Needed at 60,000 a year, this part holds a free-swivelling front wheel under a robotic mower. Heights are from the ground and distances from the vertical swivel axis: the wheel is 70 mm in diameter and 22 wide, with a hub 24.2 long, and turns on a 6 mm pin 35 mm up and 20 mm behind the axis, which a head and a clip, 32.2 mm apart, keep in this part; a steel stem of 7.96 mm with a 12 × 2 mm head at its foot stands on the axis and must be fast in this part; above, a plain bush's flange, 15 mm across, takes the thrust at 83 mm. The worst load is 100 N up through the wheel, in mud and wet grass, with no maintenance.

Mud, shock and a pressed-in stem suit glass-filled nylon, moulded in one piece with a slide for the pin holes.

The crown is 3.5 mm thick and passes 2.5 mm above the tread. On it stands a boss of 15 mm, which meets the bush's flange at 83 mm over its full width. Two ribs run back from the boss over the crown towards the wheel.

The stem's hole is cored from both ends, so it is tightest in the middle: 7.87 mm against a 7.96 mm stem. The stem's head under the crown holds the fork up if that grip slackens.

The cheeks are about 3.4 mm thick at the pin, and leave the hub some 0.4 mm on each side. With 50 N per cheek, the pin presses with 50 / (6 × 3.4) = 2.5 MPa. Its holes are 6.1 mm, so it slides in by hand.

CAD program (FreeCAD, mm):

```python
"""Caster fork. The swivel axis is x = y = 0, the wheel trails toward +x, and the ground lies at z = 9, so each z is 9 more than the height from the ground."""

import math
import FreeCAD as App
import Part
from FreeCAD import Vector

RIB_DRAFT = 0.6
DECK_Z = 9  # the ground under the wheel
FLOOR_Z = 93
CASTER_R = 35
TRAIL = 20
STEM_D = 8
CASTER_PIN = 6
CASTER_Z, FORK_Y, FORK_CROWN = DECK_Z + CASTER_R, 12.5, (81, FLOOR_Z - 1)


def taper(height, angle):
    return abs(height) * math.tan(math.radians(angle))


def oblong(x0, x1, y0, y1, z, inset=0):
    """A level rectangle, set in by inset."""
    x0, x1, y0, y1 = x0 + inset, x1 - inset, y0 + inset, y1 - inset
    return Part.makePolygon([Vector(x0, y0, z), Vector(x1, y0, z), Vector(x1, y1, z), Vector(x0, y1, z), Vector(x0, y0, z)])


def outline(corners, y):
    """An upright face through corners (x, z, radius)."""
    points = [Vector(x, y, z) for x, z, r in corners]
    runs = []
    for k, (x, z, r) in enumerate(corners):
        at = points[k]
        if r:
            come = (at - points[k - 1]).normalize()
            go = (points[(k + 1) % len(points)] - at).normalize()
            turn = come.getAngle(go)
            reach = r * math.tan(turn / 2)
            inward = (go - come).normalize()
            runs.append((at - come * reach, at + inward * (r / math.cos(turn / 2) - r), at + go * reach))
        else:
            runs.append((at,))
    edges = []
    for run, onward in zip(runs, runs[1:] + runs[:1]):
        if len(run) > 1:
            edges.append(Part.Arc(*run).toShape())
        edges.append(Part.LineSegment(run[-1], onward[0]).toShape())
    return Part.Face(Part.Wire(edges))


def drafted(x0, x1, y0, y1, z0, z1, inset, angle):
    """The rectangle carried from z0 to z1, narrowing as it goes."""
    return Part.makeLoft([
        oblong(x0, x1, y0, y1, z0, inset),
        oblong(x0, x1, y0, y1, z1, inset + taper(z1 - z0, angle)),
    ], True, True)


def boss(x, y, tip, root, d):
    """A boss or core pin that is d across at its tip."""
    return Part.makeCone(d / 2, d / 2 + taper(root - tip, RIB_DRAFT), abs(root - tip), Vector(x, y, tip), Vector(0, 0, root - tip))


def rib(a, b, tip, root, thick):
    """A drafted rib from a to b in plan."""
    way = Vector(*b) - Vector(*a)
    shape = drafted(0, way.Length, -thick / 2, thick / 2, tip, root, 0, -RIB_DRAFT)
    shape.Placement = App.Placement(Vector(*a), App.Rotation(Vector(0, 0, 1), math.degrees(math.atan2(way.y, way.x))))
    return shape


def across(corners, y0, y1):
    """An outline in (x, z), carried from y0 to y1."""
    return outline(corners, y0).extrude(Vector(0, y1 - y0, 0))


low, high = FORK_CROWN
cheek = [(-11, low + 4, 0), (TRAIL + 7, low + 4, 6), (TRAIL + 6.5, CASTER_Z - 7, 6.4), (TRAIL - 8.5, CASTER_Z - 7, 8.5), (-10.9, low - 3, 6)]

fork = across(cheek, -20, 20).common(drafted(-20, 40, -FORK_Y - 3.8, FORK_Y + 3.8, low + 4, 30, 0, 0.5))
fork = fork.cut(drafted(-20, 40, -FORK_Y, FORK_Y, low + 0.5, 30, 0.3, -0.5))
fork = fork.fuse(boss(0, 0, high, low + 1, 15)).removeSplitter()
for y in (-3, 3):
    fork = fork.fuse(rib((6, y, 0), (TRAIL + 1, 2 * y, 0), low + 7, low + 3, 2))
fork = fork.removeSplitter()
for end in (low - 1, high):
    fork = fork.cut(boss(0, 0, (low + high) / 2, end, STEM_D - 0.13))
fork = fork.cut(Part.makeCylinder((CASTER_PIN + 0.1) / 2, 40, Vector(TRAIL, -20, CASTER_Z), Vector(0, 1, 0)))

result = fork.removeSplitter()
Part.show(result)
```
